The electrics box of an outdoor mower breathes through a vent in its left wall. Spray that enters must not reach the electrics, and air must still pass.

Datum: the vent's middle on the wall's inner face.
- Vent: 70 mm radius.
- Front wall 84 mm ahead, rear wall 88 mm behind, floor 130 mm below.
- Lid's underside: 117 mm above, level to 3 mm behind the datum, then falling rearward at 50 degrees.
- Two M5 studs on the front wall, 19 mm in from the side wall, 5 and 55 mm below the datum.
- Floor drains 10 mm from the side wall.
- Cables and a relay begin 16 mm in from the side wall.
- It must come out with the lid off. 500 a year.

The space between wall and cables is 16 mm deep, so a flat sheet has to do the work. I stand 1.5 mm S235 8 mm inside the wall. Spray hits it, runs down and drips to the floor near the drains.

It overlaps the vent by 9 mm in front and 5 mm behind, and ends 18 mm above the floor so that water and air pass underneath. At the top it follows the lid, level and then sloping, with a 4 mm gap. Air goes round the free edges, while drops flying straight in meet metal.

Only the front wall has studs, so one flange, 74 mm high, is folded inward along the front edge with two 5.5 mm holes. Laser cutting and one fold make the part, and powder coating keeps it from rusting where it is always damp. With the nuts off, it slides back from the studs and lifts out.

The model, in build123d:

```python
"""Left baffle. x points to the rear, y to the right and z up; the datum, the vent's middle on the wall's inner face, lies at (433, -306, 317)."""

from build123d import *

SIDES = (-1, 1)  # left, right
CLEAR = {3: 3.2, 5: 5.5, 6: 6.6, 8: 9, 10: 11}  # clearance holes
PANEL_T = 2
INNER = 306  # half the width between the side plates
BOX_FRONT = 347
BOX_CREASE = 436
BOX_TOP = 436
SLOPE = 50
BAFFLE_Y, BAFFLE_T, BAFFLE_REAR, BAFFLE_FOOT, BAFFLE_GAP = INNER - 8, 1.5, 508, 205, 4  # behind each swirl vent
BAFFLE_STUD_Y, BAFFLE_STUD_ZS = 287, (262, 312)


def folded(line, t, r=None):
    """The section of a sheet folded along line, with the metal on its left and an inside radius of r, or else t."""
    r = r or t
    points = [Vector(p) for p in line]
    normals = [(b - a).normalized().rotate(Axis.Z, 90) for a, b in zip(points, points[1:])]
    pairs = list(zip([normals[0], *normals], [*normals, normals[-1]]))
    backs = [p + (a + b) * (t / (1 + a.dot(b))) for p, (a, b) in zip(points, pairs)]
    with BuildSketch() as section:
        Polygon(*points, *backs[::-1], align=None)
        for face, back, (a, b) in list(zip(points, backs, pairs))[1:-1]:
            outside, inside = (face, back) if a.cross(b).Z > 0 else (back, face)
            fillet(section.vertices().sort_by_distance(inside)[0], r)
            fillet(section.vertices().sort_by_distance(outside)[0], r + t)
    return section.sketch


def rounded(points, r):
    """A polygon with all corners rounded."""
    area = sum(a[0] * b[1] - a[1] * b[0] for a, b in zip(points, [*points[1:], points[0]]))
    with BuildSketch() as outline:
        Polygon(*(points if area > 0 else points[::-1]), align=None)
        fillet(outline.vertices(), r)
    return outline.sketch


SLOPE_PLANE = Plane((BOX_CREASE, 0, BOX_TOP)).rotated((0, SLOPE, 0))


def make_right_baffle():
    """What comes in by the vent or the cover's edge runs down behind it to the drains; the air goes round."""
    wall = BOX_FRONT + PANEL_T
    front, top, low = wall + 5, BOX_TOP - PANEL_T - BAFFLE_GAP, BAFFLE_STUD_ZS[0] - 12
    with BuildPart() as baffle:
        with BuildSketch(Plane.XZ.offset(-BAFFLE_Y)):
            add(rounded([(front, BAFFLE_FOOT), (BAFFLE_REAR, BAFFLE_FOOT), (BAFFLE_REAR, top), (front, top)], 4))
        extrude(amount=BAFFLE_T)
        split(bisect_by=SLOPE_PLANE.offset(-PANEL_T - BAFFLE_GAP), keep=Keep.BOTTOM)
        flange = folded([(front + 5, BAFFLE_Y), (wall, BAFFLE_Y), (wall, BAFFLE_STUD_Y - 10)], BAFFLE_T)
        extrude(Plane.XY.offset(low) * flange, BAFFLE_STUD_ZS[1] + 12 - low, dir=UP)
        with BuildSketch(Plane.YZ.offset(wall)):
            with Locations(*WALL_STUDS[2:]):
                Circle(CLEAR[5] / 2)
        extrude(amount=BAFFLE_T, mode=Mode.SUBTRACT)
    return baffle.part


WALL_STUDS = [(s * BAFFLE_STUD_Y, z) for s in SIDES for z in BAFFLE_STUD_ZS]
UP = (0, 0, 1)

with BuildPart() as baffle:
    add(mirror(make_right_baffle(), Plane.XZ, mode=Mode.PRIVATE))

result = baffle.part
```
